- Job: seal a screw cap on the neck of a 10 L carboy, full and upside down (0.004 MPa).
- Datum is the flat seat under the cap's roof. A ring 61 mm across stands 6 mm down from it, and the surrounding bore is 80.7 mm.
- The neck's lip meets it from below: 64 mm inside, 74 mm outside, with a rounded crown about 3 mm wide on a 69 mm circle.
- The cap advances 10 mm a turn. It can come to within 3 mm of the lip before anything hard touches.
- Closing torque of 3 to 6 N m allows roughly 150 to 290 N on the lip.
- It must stay in the cap on opening, yet come out with a blunt spatula for washing.
- Steam at 121 °C for 20 minutes, 70% ethanol, dilute bleach.
- Yearly need: 20,000.

Nothing hard stops the cap until it is within 3 mm of the lip, so this piece has to stop it first. It needs enough travel to feel the closing point and to take up an uneven lip. At 8 mm thick, a 15% squeeze is 1.2 mm, or 43° of turn. I estimate 180 N for that in a steam-resistant TPE of 25 Shore A, inside the allowed band but to be tried on samples.

The section is a plain rectangle with 0.5 mm corner radii. It fits either way up and has no groove to clean. The 59.5 mm inside stretches 1.5 mm over the cap's ring, which holds it there on opening. The 76 mm outside covers the lip with 1 mm to spare all round, and leaves about 1.8 mm to the bore for the spatula.

It is injection moulded between two plates, with parting and gate on the outer edge, so that neither sealing face carries a mark.

The part in CadQuery (millimetres):

```python
"""Gasket at its free size. The origin is at mid-thickness; the cap's seat lies on the top face, z = 4."""

import cadquery as cq

RING_D = 61
GASKET_OD, GASKET_T, GASKET_R = 76, 8, 0.5
STRETCH = 1.5  # over the cap's ring

inner, outer = (RING_D - STRETCH) / 2, GASKET_OD / 2
result = (
    cq.Workplane("XY")
    .circle(outer)
    .circle(inner)
    .extrude(GASKET_T / 2, both=True)
    .faces("|Z")
    .edges()
    .fillet(GASKET_R)
)
```
